This pinion is the smaller half of a compound gear in a small steering servo. It turns freely on a fixed, ground 1.98 mm pin between two shoulders 4.4 mm apart. Take the lower shoulder as z = 0.

It drives a hardened wheel of 32 teeth, module 0.4, 20°, profile shift -0.4, on an axis 8.43 mm away. That wheel's teeth lie from z 2.1 to 4.2, and the reduction is 3.2:1. It is itself driven by a brass wheel fixed on it, whose web has a 4.2 mm bore and lies from z 0.2 to 1.7.

At stall it passes 0.13 N m, about 65 N at the teeth, and it runs at up to 1,300 rpm in grease. The finished gear is lowered over the pin, web end first. Yearly need: 30,000.

A 3.2:1 reduction to 32 teeth means ten teeth here. Ten teeth at 20° would be undercut, and a shift of (17 - 10) / 17 = 0.41 just avoids it. I use +0.4, which balances the wheel's -0.4.

With 65 N on such small teeth the material is 16MnCr5, case-hardened. The blank is turned and reamed in one chucking, then hobbed right through. The lower 1.6 mm is turned down to 4.24 mm first, so the hob leaves low, topped teeth there. They bite into the brass bore like a knurl and carry the torque without a key.

The total length of 4.2 mm leaves 0.1 mm of float at each end. The bore is 2.00 mm, which gives 0.02 mm of play and allows for movement in hardening. Its web end has a 0.3 mm chamfer to find the pin.

CAD program (build123d, mm):

```python
"""Second pinion, drawn upside down: its web end is at the top, and z = 0 here is the end that sits 4.3 mm above the lower shoulder."""

import math
from build123d import *

MOUTH = 0.3  # the lead-in of seats, bores and pins
STAGE_3 = (0.4, 10, 32, 0.4, 0.01, 0.01)
PRESSURE_ANGLE = 20
PIN_BORE = 2
SECOND_L = 4.2
SECOND_STUB = 1.6
SECOND_BORE = 4.2
STUB_PRESS = 0.04
LEAD_IN = 0.15
TOOTH_END = 0.25


def turned(profile):
    """A solid of revolution about z from (radius, z) corners."""
    return Solid.revolve(Face(Wire.make_polygon([(r, 0, z) for r, z in profile])), 360, Axis.Z)


def tip_d(stage, wheel):
    module, pinion_teeth, wheel_teeth, shift, *_ = stage
    return module * (wheel_teeth + 2 - 2 * shift if wheel else pinion_teeth + 2 + 2 * shift)


def teeth(stage, wheel):
    """The outline of a stage's wheel or pinion, with a tooth on +x."""
    module, count, shift = stage[0], stage[2 if wheel else 1], stage[3] * (-1 if wheel else 1)
    angle, pitch_r, tip_r = math.radians(PRESSURE_ANGLE), module * count / 2, tip_d(stage, wheel) / 2
    base_r, root_r = pitch_r * math.cos(angle), tip_r - 2.25 * module
    thick = module * (math.pi / 2 + 2 * shift * math.tan(angle)) - stage[5 if wheel else 4]

    def flank(r, side):
        roll = math.acos(min(1, base_r / r))
        turn = thick / (2 * pitch_r) + math.tan(angle) - angle - math.tan(roll) + roll
        return Vector(r, 0).rotate(Axis.Z, side * math.degrees(turn))

    foot_r = max(base_r, root_r)
    radii = [foot_r, 0.6 * foot_r + 0.4 * tip_r, tip_r]
    tooth = [Edge.make_three_point_arc(*[flank(r, side) for r in radii]) for side in (-1, 1)]
    tooth.append(Edge.make_three_point_arc(flank(tip_r, -1), (tip_r, 0), flank(tip_r, 1)))
    if foot_r > root_r:
        tooth += [Edge.make_line(flank(root_r, side), flank(foot_r, side)) for side in (-1, 1)]
    tooth.append(Edge.make_line(flank(root_r, 1), flank(root_r, -1).rotate(Axis.Z, 360 / count)))
    face = Face(Wire([edge.rotate(Axis.Z, k * 360 / count) for k in range(count) for edge in tooth]))
    return face if face.normal_at().Z > 0 else -face


def bored(outside, bore, top=0.1, bottom=0.1):
    """Closes a blank's outline round a bore, with a chamfer at each end: the larger one leads its mate in."""
    z0, z1, r = outside[0][1], outside[-1][1], bore / 2
    return [*outside, (r + top, z1), (r, z1 - top), (r, z0 + bottom), (r + bottom, z0)]


def pinion_blank(stage, length, stub, stub_d):
    """The stub, on which the wheel is pressed, is at the top."""
    tip, seat = tip_d(stage, False) / 2, stub_d / 2
    return [(tip - TOOTH_END, 0), (tip, TOOTH_END), (tip, length - stub), (seat, length - stub), (seat, length - LEAD_IN), (seat - LEAD_IN / 2, length)]


SECOND_PINION = (STAGE_3, SECOND_L, SECOND_STUB, SECOND_BORE + STUB_PRESS)
profile = bored(pinion_blank(*SECOND_PINION), PIN_BORE, top=MOUTH)
stage = STAGE_3
wheel = False

with BuildPart() as gear:
    add(turned(profile))
    extrude(teeth(stage, wheel), max(z for _, z in profile), mode=Mode.INTERSECT)

result = gear.part
```
